- x from the unit's middle, y from its front, z from the bench, in mm.
- The panel closes the lower front of a benchtop unit's chassis, holds the power button and carries a removable front cover.
- Floor: underside z 26, M4 threads at x -15 and 45, y 32.
- Side walls: front edges at y 19, from x ±92 to ±95.
- Arm beam: front face y 21, M4 threads at x ±78, z 133.
- Front feet: 25 across, at x ±81, y 40.
- Button: M16 thread, at x -80.5, z 45, pushed with 4 N.
- Cover: four studs at x ±58, z 85 and 128, with 6 mm shanks, 8 mm heads and 2 mm between head and cover. It comes off downward by hand, at about 7 N.
- A 5 mm ball plunger in the arm beam, at x 0, z 153, holds the cover up and stays free of the panel.
- Wiped with 70% ethanol. 500 a year.

One sheet with one bend does all of this: 1.5 mm 5052-H32, laser-cut, bent and powder-coated.

The ball plunger keeps the cover up, and four keyholes hold it to the panel. Their slots are 6.3 mm wide, for the 6 mm shanks, and end 8 mm lower in 9 mm eyes that let the 8 mm heads through. The cover therefore drops 8 mm and comes away without tools. The sheet leaves about 0.5 mm of play in the studs' 2 mm gap.

The lower edge turns back under the floor to y 40, where two screws hold it from below, out of sight. Beyond x ±62 this flange stops at y 27, because the feet begin at 27.5. Two more screws at the top go into the beam, over 2 mm spacers that fill the gap.

The panel is 190 mm wide, so the walls' front edges back it close to the button. It ends at z 140, below the ball plunger.

The part in CadQuery (millimetres):

```python
"""Front panel."""

import cadquery as cq

BOTH = (-1, 1)
SHEET, HALF = 1.5, 95  # panels, half the width over the walls
Y_FRONT = 17.5
FLOOR_Z0 = 26
BUTTON = (-80.5, 45)
STUDS = [(x, z) for x in (-58, 58) for z in (85, 128)]
STUD_D = 6
KEYHOLE = 8
KEYHOLE_EYE = 9
PANEL_SCREWS = [(-15, 32), (45, 32)]
FRONT_PANEL_SCREWS = [(i * 78, 133) for i in BOTH]
CLEARANCE = {4: 4.5}

y, z = Y_FRONT, FLOOR_Z0 - SHEET
front = cq.Workplane("XZ", origin=(0, Y_FRONT, 0))
floor = cq.Workplane("XY", origin=(0, 0, FLOOR_Z0))

# Bent sheet, with an inner radius of one thickness
panel = (
    cq.Workplane("YZ")
    .polyline([(y, 140), (y, z), (40, z), (40, z + SHEET), (y + SHEET, z + SHEET), (y + SHEET, 140)])
    .close()
    .extrude(HALF, both=True)
    .edges(cq.selectors.NearestToPointSelector((0, y, z)))
    .fillet(2 * SHEET)
    .edges(cq.selectors.NearestToPointSelector((0, y + SHEET, z + SHEET)))
    .fillet(SHEET)
)

panel = (
    panel.copyWorkplane(floor)
    .pushPoints([(i * (62 + HALF) / 2, (27 + 40) / 2) for i in BOTH])
    .rect(HALF - 62, 40 - 27)
    .cutBlind(-FLOOR_Z0)  # clears the feet
    .pushPoints(PANEL_SCREWS)
    .circle(CLEARANCE[4] / 2)
    .cutBlind(-FLOOR_Z0)
)

panel = (
    panel.copyWorkplane(front)
    .pushPoints([BUTTON])
    .circle(16.2 / 2)
    .cutBlind(-SHEET)
    # keyholes
    .pushPoints([(x, z - KEYHOLE / 2) for x, z in STUDS])
    .slot2D(KEYHOLE + STUD_D, STUD_D + 0.3, 90)
    .cutBlind(-SHEET)
    .pushPoints([(x, z - KEYHOLE) for x, z in STUDS])
    .circle(KEYHOLE_EYE / 2)
    .cutBlind(-SHEET)
    .pushPoints(FRONT_PANEL_SCREWS)
    .circle(CLEARANCE[4] / 2)
    .cutBlind(-SHEET)
)

result = panel
```
